The base of a heavy industrial arm carries the turning column on the reducer of its vertical axis. Datum: that axis at floor level, x forward, z up, mm.
- Floor: eight M24 anchors at (±368, ±282) and (±282, ±368).
- Reducer: foot 380 across, standing at z 232; twelve M16 tapped holes on circle 290, the first at 15°; a 10 mm dowel at (0, 145). Its oil must drain to the front.
- Cable tube: on the axis, pressed in; 98 outside from z 200 to 232, 101.6 above.
- Cable clip: M8 stud, from below into the deck at (−105, 0).
- Connector panel: 264 × 202, 7 off a seat whose centre is at x −396, z 142 and which leans 7° forward; behind it a box 224 × 160 × 56, whose 6 mm flange and a gasket fill the gap; M6 screws at (±122, ±91), (0, ±91), (±122, 0).
- Two stop buffers, 52 × 46, each with an M10 bush: radius 292, z 246, seats 70 beyond lines 19° either side of the rear; 48 kN each.
- Plate over them at z 310: M8 at (−346, ±110), 8 mm dowels at (−346, ±80).
- Stop ring: 383 inside, 424 outside, 25.4 thick, loose round the reducer's foot on a rim at z 237. Its tongue, 50 wide at the tip, reaches to radius 310 at the rear and swings 19° either way to the buffers.
- Name plate: 140 × 48 on the front slope, centre at x 339.5, z 68, facing 37° upward.
- Torque 14 kN·m; tilting moment 25 kN·m in a hard stop, in any direction.
- Fork tines 130 × 60 lift it.
- 1,000 a year.

The base has to take torque and tilt into eight anchors and still leave a way for cables. At 1,000 a year a cored sand casting in ductile iron gives this hollow shape in one piece, milled only from below and above and at its seats.

The tilting moment pulls the worst anchor, 464 mm from the axis, with 25 kN·m × 464 / 859,800 mm² = 13.5 kN, so 11 mm walls do for the flared body. The reducer's load runs down a ring wall about 14 mm thick. Over it lies a 32 mm deck, 30 mm under the screw heads, because twelve M16 screws clamp there: 12 × 130 kN × 0.15 × 0.145 m = 34 kN·m of friction against 14. A recess 5 mm deep centres the reducer.

The buffers' seats are solid blocks, 50 mm thick, that grow out of the connector box with a haunch inside. Tunnels of 152 × 88 mm take the tines. An 8 mm hole down into the deck meets a bore from the front and drains the oil.

The part in CadQuery (millimetres):

```python
"""Base."""

import math
import cadquery as cq

FOOT, FOOT_CHAMFER, FOOT_PAD, FOOT_TOP, FOOT_INSET = 830, 90, 10, 28, 28
ANCHOR_D, ANCHOR_SPOT, ANCHOR_AT = 25, 48, (368, 282)  # eight M24 anchors
BASE_TOP, BASE_WALL, BASE_DECK = 232, 11, 30
BASE_PLANS = [(20, 372, 222, 402), (240, 205, 52, 378)]  # height, nose, corner x, corner y
BASE_ROOF = (229, 202)  # crown, eaves
PEDESTAL_D = 410
TUNNEL_Y, TUNNEL_Z, TUNNEL = 294, 138, (152, 88)  # for the tines of a fork lift
NICHE_W, NICHE_Z = 230, 102
BOX_W, BOX_TOP, BOX_X, BOX_LEAN = 300, 310, -410, 7  # connector box at the back
BOX_DECK, BOX_FRONT = 220, (-310, (-328, 266), -330)  # its front wall leans back from the stop of axis 1: x at the deck, (x, z) of the knee, x at the top
DRAIN_X, DRAIN_Z, SUMP_X = 226, 216, 58  # the oil of axis 1 runs out through the deck
PILOT = 5  # depth of the recesses that centre the main reducers


def up(z=0, x=0, y=0):
    return cq.Plane((x, y, z), (1, 0, 0), (0, 0, 1))


def down(z=0, x=0, y=0):
    return cq.Plane((x, y, z), (1, 0, 0), (0, 0, -1))


def front(x=0, y=0, z=0):
    return cq.Plane((x, y, z), (0, 1, 0), (1, 0, 0))


def polar(r, angle):
    return (r * math.cos(math.radians(angle)), r * math.sin(math.radians(angle)))


def circle(d, count, start=0):
    """Places at even steps on a pitch circle."""
    return [polar(d / 2, start + 360 * k / count) for k in range(count)]


def mirrored(points):
    return [(x, side * y) for x, y in points for side in (1, -1)]


def square(x, y=None):
    return mirrored([(x, y or x), (-x, y or x)])


def turned(profile):
    """Revolves a profile of (diameter, height) about Z. An open profile is closed by a straight line between its ends."""
    return cq.Workplane("XZ").polyline([(d / 2, z) for d, z in profile]).close().revolve(360, (0, 0), (0, 1))


def disc(d, z0, z1, x=0):
    return cq.Workplane("XY", origin=(x, 0, z0)).circle(d / 2).extrude(z1 - z0)


def slab(w, h, z0, z1, at, r):
    """A rectangle with corners of radius r, from z0 to z1 above the plane."""
    outline = cq.Sketch().rect(w, h).vertices().fillet(r)
    return cq.Workplane(at).workplane(offset=z0).placeSketch(outline).extrude(z1 - z0)


def rounded(points, r):
    """A polygon with corners of radius r."""
    return cq.Sketch().polygon([*points, points[0]]).vertices().fillet(r)


def drill(body, at, points, *steps, point=0, clear=0):
    """Cuts a group of holes with steps of (diameter, depth). Blind ones end in the drill's point."""
    profile, last = [(0, clear)], clear
    for d, depth in steps:
        profile += [(d, last), (d, -depth)]
        last = -depth
    profile.append((0, last - 0.3 * steps[-1][0] * point))
    tool = turned(profile).val()
    places = [cq.Location(at) * cq.Location((x, y, 0)) for x, y in points]
    return body.cut(cq.Compound.makeCompound([tool.moved(place) for place in places]))


PITCH = {6: 1, 8: 1.25, 10: 1.5}


def tapped(body, at, points, size, depth):
    pitch = PITCH[size]
    return drill(body, at, points, (size, depth), (round(size - pitch + 0.01, 1), depth + math.ceil(2 * pitch)), point=1)


def dowelled(body, at, points, d, depth):
    return drill(body, at, points, (d, depth), (d - 0.2, depth + 0.5), point=1)


LEAD = 1
LEAD_ANGLE = 30
PANEL_AT = cq.Plane((BOX_X + 114 * math.tan(math.radians(BOX_LEAN)), 0, FOOT_TOP + 114), (0, -1, 0), (-polar(1, BOX_LEAN)[0], 0, polar(1, BOX_LEAN)[1]))
LABEL_AT = cq.Plane((339.5, 0, 68), (0, 1, 0), (polar(1, 37)[0], 0, polar(1, 37)[1]))
HEAVY = 7.94
PANEL_WINDOW = (228, 164)
TRAIL_TRAVEL = 19
TONGUE_TIP = (310, 50)
STOP_BUFFER, STOP_BUFFER_R, STOP_BUFFER_Z = (52, 46, 45), 292, 246
ABUTMENT_W, ABUTMENT_THICK = 60, 50
ABUTMENT = [(-70, -37), (-20, -101), (ABUTMENT_THICK, -31), (ABUTMENT_THICK, 23), (0, 23), (0, BOX_DECK - STOP_BUFFER_Z), (-70, BOX_DECK - STOP_BUFFER_Z)]  # behind and above the buffer's seat


def stop_seat(side):
    """The face of an abutment, looking at the tongue."""
    angle = 180 - side * TRAIL_TRAVEL
    along, across = cq.Vector(*polar(1, angle)), cq.Vector(*polar(1, angle + side * 90))
    origin = along * STOP_BUFFER_R - across * (TONGUE_TIP[1] / 2 + STOP_BUFFER[2]) + cq.Vector(0, 0, STOP_BUFFER_Z)
    return cq.Plane(origin, along, across)


STOP_SEATS = [stop_seat(side) for side in (-1, 1)]
PLUG, PLUG_PITCH = 16, 1.5  # thread of the oil plug


def base_hood(wall):
    """The flared body of the base, or the room inside it."""
    plans = []
    for z, nose, x, y in BASE_PLANS:
        a, b, tip = x - 1.2 * wall, y - wall, nose - 1.3 * wall
        plan = (
            cq.Workplane("XY", origin=(0, 0, z))
            .moveTo(a, -b)
            .threePointArc((tip, 0), (a, b))
            .lineTo(-a, b)
            .threePointArc((-tip, 0), (-a, -b))
            .close()
        )
        plans.append(plan.val())
    crown, eaves = (z - wall for z in BASE_ROOF)
    roof = (
        cq.Workplane("YZ", origin=(-FOOT / 2, 0, 0))
        .moveTo(-FOOT / 2, eaves)
        .threePointArc((0, crown), (FOOT / 2, eaves))
        .lineTo(FOOT / 2, 0)
        .lineTo(-FOOT / 2, 0)
        .close()
        .extrude(FOOT)
    )
    hood = cq.Workplane(obj=cq.Solid.makeLoft(plans, True)).intersect(roof)
    return hood.edges().filter(lambda e: e.Center().z > 40).fillet(22 - wall)


def connector_box(wall):
    """The box on the back of the base, or the room inside it."""
    x = lambda z: BOX_X + wall + (z - FOOT_TOP) * math.tan(math.radians(BOX_LEAN))
    (low, knee, high), deck, top = BOX_FRONT, BOX_DECK - wall, BOX_TOP - 2 * wall
    return (
        cq.Workplane("XZ", origin=(0, BOX_W / 2 - wall, 0))
        .polyline([(x(20), 20), (-150, 20), (-150, deck), (low - wall, deck), (knee[0] - wall, knee[1]), (high - wall, top), (x(top), top)])
        .close()
        .extrude(BOX_W - 2 * wall)
        .edges()
        .filter(lambda e: e.Center().x < high - 15 and e.Center().z > 40)
        .fillet(15 - wall)
    )


def abutments():
    """The two blocks behind the buffers of axis 1. Each grows out of the box's corner, with a haunch inside."""
    return [
        cq.Workplane(cq.Plane(at.origin, at.zDir * -1, cq.Vector(0, 0, 1).cross(at.zDir)))
        .workplane(offset=-ABUTMENT_W / 2)
        .polyline(ABUTMENT)
        .close()
        .extrude(ABUTMENT_W)
        for at in STOP_SEATS
    ]


def niche(wall):
    """The recess in the front of the base, round a boss that carries the oil drain."""
    recess = slab(NICHE_W + 2 * wall, 300, 100, FOOT / 2, front(0, 0, NICHE_Z - wall + 150), 34 + wall)
    recess = recess.cut(disc(PEDESTAL_D - 2 * wall, 0, 450))
    if not wall:
        recess = recess.cut(disc(110, 0, BASE_TOP - 8, x=PEDESTAL_D / 2 - 28))
    return recess


def niche_rim(skin):
    """The edges where the niche and its boss meet the hood, from back to front."""
    rim = []
    for edge in skin.edges().vals():
        x, y, z = edge.positionAt(0.5).toTuple()
        if x > 0 and abs(y) < NICHE_W / 2 + 1 and z > NICHE_Z - 1 and math.hypot(x, y) > PEDESTAL_D / 2 + 10 and edge.geomType() not in ("LINE", "CIRCLE"):
            rim.append(edge)
    return sorted(rim, key=lambda edge: edge.positionAt(0.5).toTuple())


def base_skin():
    edge, short, inset = FOOT / 2, FOOT / 2 - FOOT_CHAMFER, FOOT / 2 - FOOT_INSET
    corner = [(edge, 228), (edge, short), (short, edge), (228, edge), (190, edge - 7)]
    quarters = [(1, 1, 1), (-1, 1, -1), (-1, -1, 1), (1, -1, -1)]
    outline = [(i * x, j * y) for i, j, way in quarters for x, y in ([(inset, 180)] * (i > 0) + corner[i < 0:])[::way]]
    skin = (
        cq.Workplane("XY", origin=(0, 0, FOOT_PAD))
        .placeSketch(rounded(outline, 30))
        .extrude(FOOT_TOP - FOOT_PAD, taper=2)
        .faces(">Z")
        .edges()
        .fillet(5)
    )
    for i, j, _ in quarters:
        pad = [(i * x, j * y) for x, y in [(edge - 2, 234), (edge - 2, short - 1), (short - 1, edge - 2), (234, edge - 2), (234, 330), (330, 234)]]
        skin = skin.union(cq.Workplane("XY").placeSketch(rounded(pad, 20)).extrude(FOOT_PAD))

    # the hood, rounded where it meets the top of the foot
    skin = skin.union(base_hood(0))
    foot_top = skin.faces("|Z").filter(lambda f: abs(f.Center().z - FOOT_TOP) < 0.01).val()
    skin = skin.newObject([e for wire in foot_top.innerWires() for e in wire.Edges()]).fillet(3)

    skin = skin.cut(niche(0))
    skin = skin.newObject(niche_rim(skin)).fillet(8)

    skin = skin.union(disc(PEDESTAL_D + 1, 96, BASE_TOP + PILOT))
    skin = skin.union(cq.Workplane("YZ", origin=(DRAIN_X - 30, 0, DRAIN_Z)).circle(18).extrude(30))
    skin = skin.union(connector_box(0))
    skin = skin.union(slab(150, 56, -14, 0, LABEL_AT, 8))
    for block in abutments():
        skin = skin.union(block)
    return skin


def base_room():
    room = base_hood(BASE_WALL).faces("<Z").wires().toPending().extrude(-21)
    room = room.cut(niche(BASE_WALL))
    for side in (1, -1):
        room = room.cut(slab(TUNNEL[0] + 60, TUNNEL[1] + 80, -FOOT / 2, FOOT / 2, front(0, side * (TUNNEL_Y + 30 - BASE_WALL), TUNNEL_Z + 40 - BASE_WALL), 30))
    room = room.union(connector_box(BASE_WALL))
    room = room.cut(disc(PEDESTAL_D + 6, -2, BASE_TOP))
    for block in abutments():
        room = room.cut(block)
    deck = BASE_TOP - BASE_DECK - 2
    room = room.union(turned([(0, -1), (PEDESTAL_D - 20, -1), (PEDESTAL_D - 24, deck - 20), (PEDESTAL_D - 70, deck), (0, deck)]))
    room = room.union(slab(150, 130, -300, -150, front(0, 0, 95), 40))
    room = room.union(slab(*PANEL_WINDOW, -30, 1, PANEL_AT, 10))
    for side in (1, -1):
        room = room.union(slab(*TUNNEL, -FOOT / 2, FOOT / 2, front(0, side * TUNNEL_Y, TUNNEL_Z), 20))
    return room


BASE_SEATS = [(BASE_TOP + PILOT, 380, PILOT), (BASE_TOP, 98, BASE_DECK + 2)]  # height, diameter, depth


def bore(body, z, d, depth):
    """Cuts a bore with a lead-in at the height z."""
    mouth = round(d + 2 * LEAD * math.tan(math.radians(LEAD_ANGLE)), 2)
    return body.cut(turned([(0, z), (mouth, z), (d, z - LEAD), (d, z - depth), (0, z - depth)]))


base = base_skin().cut(base_room())
for z, d, depth in BASE_SEATS:
    base = bore(base, z, d, depth)

base = drill(base, up(FOOT_TOP), square(*ANCHOR_AT) + square(*ANCHOR_AT[::-1]), (ANCHOR_SPOT, 1.5), (ANCHOR_D, FOOT_TOP + 1))
base = tapped(base, up(FOOT_TOP), square(334), 10, FOOT_TOP + 6)  # jacking screws
base = drill(base, down(BASE_TOP - BASE_DECK - 2), circle(290, 12, 15), (26, 2), (17.5, BASE_DECK + 2))
base = dowelled(base, up(BASE_TOP), [(0, 145)], 10, 13)
base = tapped(base, PANEL_AT, square(122, 91) + mirrored([(0, 91)]) + circle(244, 2), 6, BASE_WALL + 3)
for at in STOP_SEATS:
    head = cq.Plane(at.origin - at.zDir * ABUTMENT_THICK, at.xDir, at.zDir * -1)
    base = drill(base, head, [(0, 0)], (11, ABUTMENT_THICK + 1))

# cover of the stop
base = tapped(base, up(BOX_TOP), mirrored([(-346, 110)]), 8, 20 - HEAVY + 2)
base = dowelled(base, up(BOX_TOP), mirrored([(-346, 80)]), 8, 9)

# The hole for a taper plug to DIN 906, which needs no spot face.
base = drill(base, front(DRAIN_X, 0, DRAIN_Z), [(0, 0)], (PLUG, 18), (PLUG - PLUG_PITCH, DRAIN_X - SUMP_X), point=1, clear=3)
base = drill(base, up(BASE_TOP), [(SUMP_X, 0)], (8, BASE_TOP - DRAIN_Z), point=1)

# cable clip under the deck
base = tapped(base, down(BASE_TOP - BASE_DECK - 2, -105), [(0, 0)], 8, 12)

result = base
```
